This housing tops a ball launcher's column. It turns a rising file of 40 to 40.6 mm balls forward into a swinging yoke and carries the yoke's lower pivot. Datum: swing axis (y to the rear) and the column's top face (z up).

- Channel below: about 41.5 mm wide at the balls' middle, centred at y = 47. Balls leave forward at z = 57.
- Yoke: underside z = 33; pin 8 mm, 5.5 mm long; sides 27.4 mm from centre, ending at y = 0. Below its side ribs, at about z = 55.5, its rear is cut back 30°. It swings 20° and needs a stop just beyond.
- Pivot load: 4 N down, 6 N sideways.
- Column: 75 mm wide. Screws along y at z = -9: x = ±7.5 on bosses ending at y = 78.3, x = ±29.4 at y = 37.
- Lid at z = 82: screws at (±16, 46) and (±31.5, 9).
- A back panel slopes from y = 84 at the foot to 68.5 on top.
- Cables pass beside the channel.
- 10,000 a year.

Most of the work is guiding balls round a corner, so I mould the guides with the housing, in ABS. The room is open to the top, front and rear, and the core draws upward. One slide pierces the three screw tabs that hang into the column.

Inside, a hood 2.5 mm thick bends the file forward on a 45 mm centreline radius, and a rail supports the balls on the inside of the bend. Side guides stand about 43 mm apart at ball height. Their low tongues run on almost to the swing axis, so a ball stays guided as it crosses into a turned yoke.

The floor carries a 13 mm boss with an 8.3 mm bore and a raised thrust pad for the pin. The housing is 75.6 mm wide, in line with the column. Bevels inside its cheeks meet the yoke about a degree past 20°. Notches in the floor let the cables through, and four pillars take the lid's screws.

The model, in build123d:

```python
"""Neck. The brief's datum lies at y = 39 and z = 250 here; the deck is the lid."""

import functools
import math
from build123d import *

TRACK = 21.5  # half the width of the ball channel
DRAFT = 0.6
WALL = 2.5
BOSS_D, PILOT_D, CLEAR_D = 6.5, 2.3, 3.3  # for 2.9 tapping screws
SWING_Y = 39
BARREL_Z = 307
SWING = 20
RIM_Z = 186
COLUMN_X, FACE_Y, BACK_Y, SEAM_Z = 37.5, 64.5, 127, 250
LIFT_Y = FACE_Y + TRACK
WEB_Y = LIFT_Y + TRACK
NECK_TOP = 332
SPINE = [(BACK_Y, RIM_Z), (122.5, 260), (107.5, NECK_TOP)]  # rear edge of column and neck
COVER_Y = FACE_Y - WALL
NECK_SCREWS, NECK_FRONT_SCREWS = [(-7.5, 241), (7.5, 241)], [(-29.4, 241), (29.4, 241)]
TAB_Y = 117.3
FRONT_TAB_Y = 76
FRONT_TAB_WIDE = 8.8
NECK_X, NECK_WALL, NECK_FRONT, CHIN_Z, CHIN_R = 37.8, 2.3, 22, 279.5, 20
ELBOW_R = 45
ELBOW = (LIFT_Y - ELBOW_R, BARREL_Z - ELBOW_R)
COWL_FRONT = [(64, SEAM_Z), (66.2, NECK_TOP)]
GUIDE_X, GUIDE_THICK, GUIDE_STEPS = 21.05, 3, [(50, BARREL_Z + 10), (40, BARREL_Z - 2)]  # front and top of each guide, and of its tongue under the yoke's rib
PIN_D = 8
LOWER_PIN = 5.5
DECK_SCREWS = [(-16, 85), (16, 85)]
DECK_FRONT_SCREWS = [(-31.5, 48), (31.5, 48)]
NECK_LIP, GUSSET_HIGH, CHEEK_BEVEL = (82, 104), 24, 0.8
YOKE_Z = 24
CUT, COMMON = Mode.SUBTRACT, Mode.INTERSECT


def tan(angle):
    return math.tan(math.radians(angle))


def polar(radius, angle, centre=(0, 0)):
    return (centre[0] + radius * math.cos(math.radians(angle)), centre[1] + radius * math.sin(math.radians(angle)))


def level(z):
    """Sketch plane in x and y; it faces up."""
    return Plane.XY.offset(z)


def front(y):
    """Sketch plane in x and z; it faces the player."""
    return Plane.XZ.offset(-y)


def flank(x):
    """Sketch plane in y and z; it faces right."""
    return Plane.YZ.offset(x)


def outline(*points):
    """A closed face of lines; a point in a list of its own is the middle of an arc."""
    edges, here, via = [], points[0], None
    for point in (*points[1:], points[0]):
        if isinstance(point, list):
            via = point[0]
            continue
        edges.append(Edge.make_three_point_arc(here, via, point) if via else Edge.make_line(here, point))
        here, via = point, None
    face = Face(Wire(edges))
    return face if face.normal_at().Z > 0 else -face


def patch(u0, u1, v0, v1, radius=0):
    face = outline((u0, v0), (u1, v0), (u1, v1), (u0, v1))
    return face.fillet_2d(radius, face.vertices()) if radius else face


def prism(face, plane, depth, taper=0.0):
    """The face extruded from the plane (against its normal if depth is negative), narrowing by taper degrees."""
    solid = Solid.extrude(face, (0, 0, depth))
    if taper:
        sides = [f for f in solid.faces() if abs(f.normal_at().Z) < 0.5]
        solid = solid.draft(sides, Plane((0, 0, 0), z_dir=(0, 0, depth)), taper)
    return solid.transform_shape(plane.reverse_transform)


def pins(plane, spots, d, depth, taper=DRAFT):
    """Round bosses or core pins, of diameter d on the plane."""
    end = d / 2 - abs(depth) * tan(taper)
    starts = [Plane(plane.from_local_coords(spot), x_dir=plane.x_dir, z_dir=plane.z_dir * depth) for spot in spots]
    return [Solid.make_cone(d / 2, end, abs(depth), s) if taper else Solid.make_cylinder(d / 2, abs(depth), s) for s in starts]


def facing(point, normal, shift=0.0):
    return Plane(point, z_dir=normal).offset(shift)


SEAM = facing((0, BACK_Y, SEAM_Z), (0, -tan(DRAFT), 1))


def spine(k):
    """The plane of the lower (0) or upper (1) slope of the column's rear edge."""
    (y0, z0), (y1, z1) = SPINE[k:k + 2]
    return facing((0, y0, z0), (0, z1 - z0, y0 - y1))


@functools.cache
def neck_form(inset):
    """The neck overhangs the column with a hollow sweep. With an inset: its room, open to the top, front and rear."""
    centre, r, lean = (COVER_Y - CHIN_R, CHIN_Z - CHIN_R), CHIN_R + inset, tan(DRAFT)
    side = NECK_X - NECK_WALL * bool(inset)
    with BuildPart() as form:
        add(prism(outline((NECK_FRONT, NECK_TOP), (NECK_FRONT + (NECK_TOP - CHIN_Z - inset) * lean, CHIN_Z + inset), polar(r, 90, centre), [polar(r, 45, centre)], polar(r, 1, centre),
                          (COVER_Y + inset + 0.3, SEAM_Z - 3), (BACK_Y, SEAM_Z - 3), (BACK_Y, NECK_TOP)), flank(-50), 100))
        add(prism(patch(-side, side, 0, 140), level(NECK_TOP), -90, DRAFT), mode=COMMON)
        if not inset:
            sweep_edges = [e for e in edges() if abs(e.center().X) > side - 2 and e.center().Z < CHIN_Z + 0.1 and e.center().Y < FACE_Y]
            fillet(sweep_edges, 3)
        split(bisect_by=SEAM.offset(inset))
        for k in (0, 1):
            split(bisect_by=spine(k), keep=Keep.BOTTOM)
    return form.part


@functools.cache
def cowl(grow):
    """The hood that turns the queue forward; grow = 0 gives the room of the balls."""
    r, low = ELBOW_R + TRACK + grow, SEAM_Z - 4 + 2 * grow
    (y0, z0), (y1, z1) = COWL_FRONT
    with BuildPart() as hood:
        add(prism(outline((COVER_Y, low), (ELBOW[0] + r + 0.25, low), polar(r, 1, ELBOW), [polar(r, 40, ELBOW)], polar(r, 72, ELBOW)), flank(-30), 60))
        add(prism(patch(-TRACK - 0.6 - grow, TRACK + 0.6 + grow, 40, 120), level(low), 85, DRAFT), mode=COMMON)
        split(bisect_by=facing((0, y0, z0), (0, z1 - z0, y0 - y1)))
    return hood.part


def swing_stops():
    """Bevels inside the neck's cheeks: the yoke's sides meet them just past the working swing."""
    x, y = NECK_X - NECK_WALL + CHEEK_BEVEL, NECK_FRONT
    wedge = lambda s: outline((s * (x + tan(SWING)), y - 1), (s * (x - 8 * tan(SWING)), y + 8), (s * (x - 6), y + 8), (s * (x - 6), y - 1))
    return [prism(wedge(s), level(NECK_TOP), CHIN_Z + WALL - NECK_TOP, DRAFT) for s in (-1, 1)]


def pillar_cores():
    return pins(level(CHIN_Z - 4), DECK_FRONT_SCREWS, 4.2, NECK_TOP - 15 - CHIN_Z + 4)


floor = CHIN_Z + WALL
with BuildPart() as guides:  # cheeks and a rail that lead the ball on to the yoke
    for s in (-1, 1):
        for y, top in GUIDE_STEPS:
            add(prism(patch(s * GUIDE_X, s * (GUIDE_X + GUIDE_THICK), y - 0.6, 70), level(SEAM_Z), top - SEAM_Z, DRAFT))
    rail_r = ELBOW_R - TRACK
    rail = outline((SWING_Y + 9, CHIN_Z - 4), (SWING_Y + 9.1, polar(rail_r, 72, ELBOW)[1]), [polar(rail_r, 45, ELBOW)], polar(rail_r, 12, ELBOW), (FACE_Y - 0.3, 258))
    add(prism(rail, flank(-2), 4) & prism(patch(-1.3, 1.3, SWING_Y, LIFT_Y), level(255), 35, DRAFT))
    # pillars for the deck's front screws, webbed to the sides
    add(pins(level(NECK_TOP), DECK_FRONT_SCREWS, BOSS_D, CHIN_Z - NECK_TOP - 4, -DRAFT))
    for x, y in DECK_FRONT_SCREWS:
        add(prism(patch(x, math.copysign(NECK_X - 1.5, x), y - 1.6, y + 1.6), level(NECK_TOP - 0.5), CHIN_Z - NECK_TOP, -DRAFT))
    add(neck_form(0), mode=COMMON)
with BuildPart() as neck:
    add(neck_form(0))
    add(neck_form(WALL), mode=CUT)
    add([cowl(WALL), guides.part])
    add(pins(level(NECK_TOP), DECK_SCREWS, BOSS_D, -21, -DRAFT))
    for x, _ in NECK_SCREWS:  # gussets from the hood to the tab
        gusset = outline((WEB_Y - 4, SEAM_Z + 1), (TAB_Y + WALL, SEAM_Z + 1), (WEB_Y - 1, SEAM_Z + GUSSET_HIGH), (WEB_Y - 4, SEAM_Z + GUSSET_HIGH))
        add(prism(gusset, flank(x - 2), 4) & prism(patch(x - 1, x + 1, LIFT_Y, BACK_Y), level(SEAM_Z), GUSSET_HIGH, DRAFT))
    add(swing_stops(), mode=CUT)
    add(cowl(0), mode=CUT)
    add(pins(level(NECK_TOP), DECK_SCREWS + DECK_FRONT_SCREWS, PILOT_D, -13) + pillar_cores(), mode=CUT)
    # lower swing bearing with its thrust pad
    add(pins(level(floor - 1), [(0, SWING_Y)], PIN_D + 5, BARREL_Z - YOKE_Z - floor + 0.95))
    add(pins(level(floor - 1), [(0, SWING_Y)], PIN_D + 5, BARREL_Z - YOKE_Z - LOWER_PIN - floor + 1))
    add(pins(level(BARREL_Z - YOKE_Z), [(0, SWING_Y)], PIN_D + 0.3, -LOWER_PIN), mode=CUT)
    # lips that locate it in the column, notches for the leads, and a tab behind and two in front for its screws
    for s in (-1, 1):
        add(prism(patch(s * (COLUMN_X - 4.9), s * (COLUMN_X - 3.2), *NECK_LIP), level(SEAM_Z + 1), -4.5, 2))
        add(prism(patch(s * (TRACK + 4), s * (TRACK + 11.5), 106, BACK_Y), level(SEAM_Z - 1), 4), mode=CUT)
    for x, wide, y in ((0, 25, TAB_Y), *[(x, FRONT_TAB_WIDE, FRONT_TAB_Y) for x, _ in NECK_FRONT_SCREWS]):
        add(prism(patch(x - wide / 2, x + wide / 2, y - 0.09, y + WALL + 0.09), level(SEAM_Z + 1), -15, DRAFT))
    add(pins(front(TAB_Y - 1), NECK_SCREWS, CLEAR_D, -5, 0) + pins(front(FRONT_TAB_Y - 1), NECK_FRONT_SCREWS, CLEAR_D, -5, 0), mode=CUT)

result = neck.part
```
